With wet gloves, the wearer of a lifting aid turns this knob through 54 degrees to draw 7.5 mm of 1.5 mm release wire. It turns on a flat support, on a shoulder screw with a 5 × 4 mm shoulder and a head 9 across. A fixed 3 mm peg stands 1.7 mm proud of the support, 7 mm from the axis, and must limit the turn. A sprung 4 mm ball, up to 0.7 mm proud, lies at the same radius, 90 degrees from the peg; on the other side of the body it is 90 degrees the other way. The knob is turned from the ball toward the peg, so its sense is reversed there too. The wire pulls the knob back with 55 N·mm. The ball must hold it at the end of its turn, but a knob let go early in the turn must spring back. The wire is clamped in a round nipple, 4 mm across and 7 long. One design for both sides, 200 a year, in mud and rain.

Drawing 7.5 mm in 54 degrees (0.94 rad) sets the wire's radius at 8 mm. The knob is 22 mm across and 6 thick, with a groove 1.85 mm wide. Six scallops give the glove a grip. They reach in to radius 9.5, while the wire's outside is at 8.75, so it stays covered. The nipple's 4.1 mm hole sits in the middle of a lobe, where there is still 0.95 mm outside it.

The underside does the rest. A curved track, 3.2 mm wide and 2 deep, meets the peg at both ends of the turn. The ball starts in a second, shallower track, so the wire can return the knob early in the turn. It then crosses a land and drops into a 2.8 mm hole at the end. Ball track and hole are repeated as a mirror image, so that one wheel serves both sides.

It is turned from 6061 with its groove, then milled from both faces. Hard anodising resists the ball's rubbing.

CAD program (FreeCAD, mm):

```python
"""Loop wheel. The knob of the release, which winds the wire in its groove; it is symmetric about its x, and serves both sides."""

import FreeCAD as App
import Part
from FreeCAD import Vector
from math import cos, degrees, radians, sin, tan

RIGHT, LEFT = 1, -1
SIDES = (RIGHT, LEFT)
WIRE_D = 1.5
WIRE_R = 8
WHEEL_D = 22
WHEEL_T = 6
WHEEL_LOBES = 6
WHEEL_SCALLOP = (13, 7)
WHEEL_TURN = 54  # it draws 7.5 of wire
WHEEL_BORE = 5.1
WHEEL_RECESS = (9.5, 3.9)
WHEEL_GROOVE = (3, 4.85)
NIPPLE = (4, 7, 2.5)  # a screw nipple clamps the wire in the wheel, and resets its length from outside: across, long, up to its cross hole
TRACK_R, TRACK_W, WHEEL_PEG = 7, 3.2, (3, 6, 1.7)  # peg and ball run in tracks under the wheel; the peg: across, long, proud
BALL_AT = 90
DETENT_D = 2.8
DETENT_LAND = 0.5
OUTWARD = Vector(0, 0, 1)


def polar(r, angle):
    return Vector(r * cos(radians(angle)), r * sin(radians(angle)), 0)


def bore(at, along, d, depth, point=0):
    """A hole from a point along a direction; point: the drill's angle, where the hole is blind."""
    hole = Part.makeCylinder(d / 2, depth, at, along)
    if point:
        tip = Part.makeCone(d / 2, 0, d / 2 / tan(radians(point / 2)), at + along * depth, along)
        hole = hole.fuse(tip)
    return hole


def turned(profile):
    """Revolves a profile of (radius, z) about z."""
    points = [Vector(r, 0, z) for r, z in profile]
    face = Part.Face(Part.makePolygon(points + points[:1]))
    return face.revolve(Vector(0, 0, 0), Vector(0, 0, 1), 360)


def arc_slot(r, wide, angles):
    """A slot with round ends, bent about the origin."""
    start, end = sorted(angles)
    middle = (start + end) / 2
    inner, outer = r - wide / 2, r + wide / 2
    edges = [
        Part.Arc(polar(outer, start), polar(outer, middle), polar(outer, end)).toShape(),
        Part.Arc(polar(outer, end), polar(r, end) + polar(wide / 2, end + 90), polar(inner, end)).toShape(),
        Part.Arc(polar(inner, end), polar(inner, middle), polar(inner, start)).toShape(),
        Part.Arc(polar(inner, start), polar(r, start) + polar(wide / 2, start - 90), polar(outer, start)).toShape(),
    ]
    return Part.Face(Part.Wire(edges))


def shaft(*lands, ease=0.4):
    """Profile of a turned outside from (diameter, z from, z to) in rising order, with its two ends chamfered."""
    points = [p for d, a, b in lands for p in ((d / 2, a), (d / 2, b))]
    (r0, z0), (r1, z1) = points[0], points[-1]
    return [(r0 - ease, z0), (r0, z0 + ease), *points[1:-1], (r1, z1 - ease), (r1 - ease, z1)]


def solid_shaft(profile):
    return turned([(0, profile[0][1]), *profile, (0, profile[-1][1])])


LOOP_WHEEL = shaft((WHEEL_D, 0, WHEEL_GROOVE[0]), (2 * WIRE_R - WIRE_D, *WHEEL_GROOVE), (WHEEL_D, WHEEL_GROOVE[1], WHEEL_T))
SCALLOPS = [polar(WHEEL_SCALLOP[0], (k + 0.5) * 360 / WHEEL_LOBES) for k in range(WHEEL_LOBES)]
DETENTS, DETENT_DEPTH = [polar(TRACK_R, s * (BALL_AT - WHEEL_TURN / 2)) for s in SIDES], 1


def wheel_tracks():
    """The tracks under the wheel, each with its depth.

    The ball is out of its track only after 38 degrees of the turn; a wheel that is let go sooner springs back to its start."""
    swing = WHEEL_TURN / 2 - degrees((TRACK_W - WHEEL_PEG[0]) / 2 / TRACK_R)
    free = (BALL_AT - WHEEL_TURN / 2 + degrees(((DETENT_D + TRACK_W) / 2 + DETENT_LAND) / TRACK_R), BALL_AT + WHEEL_TURN / 2)
    return [(arc_slot(TRACK_R, TRACK_W, (180 - swing, 180 + swing)), WHEEL_PEG[2] + 0.3), *((arc_slot(TRACK_R, TRACK_W, [s * a for a in free]), DETENT_DEPTH) for s in SIDES)]


wheel = solid_shaft(LOOP_WHEEL)
below = Vector(0, 0, -1)
for at in SCALLOPS:
    wheel = wheel.cut(bore(at + below, OUTWARD, WHEEL_SCALLOP[1], WHEEL_T + 2))
wheel = wheel.cut(bore(below, OUTWARD, WHEEL_BORE, WHEEL_T + 2))
wheel = wheel.cut(bore(Vector(0, 0, WHEEL_RECESS[1]), OUTWARD, WHEEL_RECESS[0], WHEEL_T))
wheel = wheel.cut(bore(Vector(WIRE_R, 0, 0) + below, OUTWARD, NIPPLE[0] + 0.1, WHEEL_T + 2))
for track, depth in wheel_tracks():
    wheel = wheel.cut(track.extrude(Vector(0, 0, depth)))
for at in DETENTS:
    wheel = wheel.cut(bore(at, OUTWARD, DETENT_D, DETENT_DEPTH, 118))

result = wheel.removeSplitter()
Part.show(result)
```
